Behind each pair of UV-C tubes in a disinfection lamp, a reflector must throw the light forward. Datum: the middle of its flat back, on the face toward the tubes, with z along the tubes and the front toward -y.

- Tubes: 26 mm in diameter, 1199 mm long, 34 mm to each side, axes 23 mm in front of the back.
- Lampholders stand on the reflector. Each is fixed 615.5 mm from the middle, and its wires come from behind at 604.8 mm.
- An aluminium channel behind it, 106 mm wide and 1246 mm long, carries reflector and holders. Its holes for the reflector's own screws lie on the centre line, 566 and 596 mm from the middle toward each end.
- A second reflector stands alongside, its middle 186 mm away.
- A wire guard starts 45 mm in front of the back; its legs reach to 0.5 mm from it, 15.5 mm to each side of the middle.
- The surface sees 254 nm light for its whole life, and warmth from the tubes. It is wiped now and then.
- 200 a year.

The surface decides the material. Bare aluminium reflects UV-C well and doesn't age under it, while white paint absorbs much of it. I take nearly pure 1050-H14 sheet, 0.61 mm thick, since the channel behind gives the stiffness.

The section has a flat of 100 mm, on which the lampholders stand. On each side the sheet rises in two slopes to 29 mm, about level with the tubes' front half, and so turns sideways light forward. A flat rim 14 mm wide stiffens each edge. The whole is 184 mm wide, which leaves 2 mm to the neighbour, and 1246 mm long like the channel.

All six bends run lengthwise, so a laser-cut blank and a press brake suffice. Each end has two 4.5 mm holes for the holders, two more on the centre line that hold the reflector itself, and two 8 mm holes for wires. The laser leaves sharp rims, on which the lamp wires could chafe through to the metal. So both rims of the four wire holes are broken by 0.2 mm in the flat, and the wires get an insulating sleeve, shrunk on where they pass reflector and channel. I ask the channel's designer to break the rims of its four wire holes by 0.2 mm too.

CAD program (build123d, mm):

```python
"""Reflector."""

from build123d import *

DOWN = (Align.CENTER, Align.CENTER, Align.MAX)
Y = Vector(0, 1, 0)
Z = Vector(0, 0, 1)
SIDES = (-1, 1)  # left, right; also the two ends
FOIL = 0.61
SHEET_R = 2
FOIL_BREAK = 0.2
BREAK_FROM = 20  # length of rim: takes in the wire holes, but not the screw holes
CLEAR = {3: 3.4, 4: 4.5, 5: 5.5, 6: 6.6, 8: 9}
TUBE_OFF = 34
TUBE_L = 1199
HOLDER_T = 9.5
HOLDER_SCREW = 15.5
HOLDER_Z = TUBE_L / 2 + 0.5
MIRROR_SCREWS = (566, 596)
MIRROR_SECTION = [(50, 0), (64, 7), (78, 29), (92, 29)]  # across, and forward of the reflector's back
BATTEN_L = 1246


def at(point, normal=Z, across=None):
    """The place at `point` whose z is `normal`."""
    return Plane(origin=Vector(point), x_dir=across, z_dir=normal).location


def grid(middle, pitch):
    """The two or four holes of a fixing pattern."""
    return sorted({(middle[0] + i * pitch[0] / 2, middle[1] + j * pitch[1] / 2) for i in SIDES for j in SIDES})


def holes(d, depth, points, normal=Z):
    """Holes in the part being built, from each point against `normal`."""
    with Locations(*[at(p, normal) for p in points]):
        Cylinder(d / 2, depth, align=DOWN, mode=Mode.SUBTRACT)


def bent_section(points, t, r):
    """The section of a bent strip: one face runs through `points`, the metal lies on their left."""
    points = [Vector(p) for p in points]
    ways = [(b - a).normalized() for a, b in zip(points, points[1:])]
    lefts = [Z.cross(w) for w in ways]
    other = [points[0] + lefts[0] * t, *(p + (a + b) * (t / (1 + a.dot(b))) for p, a, b in zip(points[1:], lefts, lefts[1:])), points[-1] + lefts[-1] * t]
    with BuildSketch() as section:
        with BuildLine():
            Polyline(*points, *other[::-1], close=True)
        make_face()
        for near, far, a, b in zip(points[1:], other[1:], ways, ways[1:]):
            outer, inner = (near, far) if a.cross(b).Z > 0 else (far, near)
            fillet(section.vertices().sort_by_distance(inner)[0], r)
            fillet(section.vertices().sort_by_distance(outer)[0], r + t)
    return section.sketch


def creases(part, where):
    """The sharp edges of a body that `where` accepts."""
    faces = {}
    for face in part.faces():
        for edge in face.edges():
            faces.setdefault(edge, []).append(face)
    return [edge for edge, pair in faces.items() if len(pair) == 2 and where(edge) and pair[0].normal_at(edge @ 0.5).get_angle(pair[1].normal_at(edge @ 0.5)) > 5]


def break_edges(part, t, size):
    """Breaks the cut edges of the sheet being built, on both faces; a size of 0 leaves it as it is cut. Holes with less than 20 mm of rim stay as they are cut."""
    if size:
        seats = {edge for face in part.faces() for rim in face.inner_wires() if rim.length < BREAK_FROM for edge in rim.edges()}
        chamfer(creases(part, lambda edge: edge not in seats and abs(edge.length - t) > 0.001 and not (edge.is_closed and edge.length < BREAK_FROM)), size)


def both_halves(half):
    return [(-x, y) for x, y in half[::-1]] + list(half)


HOLDER_SCREWS = grid((0, 0), (2 * TUBE_OFF, 2 * (HOLDER_Z + HOLDER_SCREW)))
HOLDER_LEADS = grid((0, 0), (2 * TUBE_OFF, 2 * HOLDER_Z + HOLDER_T))
FIXTURE_SCREWS = HOLDER_SCREWS + [(0, e * z) for e in SIDES for z in MIRROR_SCREWS]
edge = FOIL_BREAK

with BuildPart() as reflector:
    with BuildSketch():
        add(bent_section(both_halves([(x, -forward) for x, forward in MIRROR_SECTION]), FOIL, SHEET_R))
    extrude(amount=BATTEN_L / 2, both=True)
    holes(CLEAR[4], FOIL, [(x, 0, z) for x, z in FIXTURE_SCREWS], -Y)
    holes(8, FOIL, [(x, 0, z) for x, z in HOLDER_LEADS], -Y)
    break_edges(reflector.part, FOIL, edge)

result = reflector.part
```
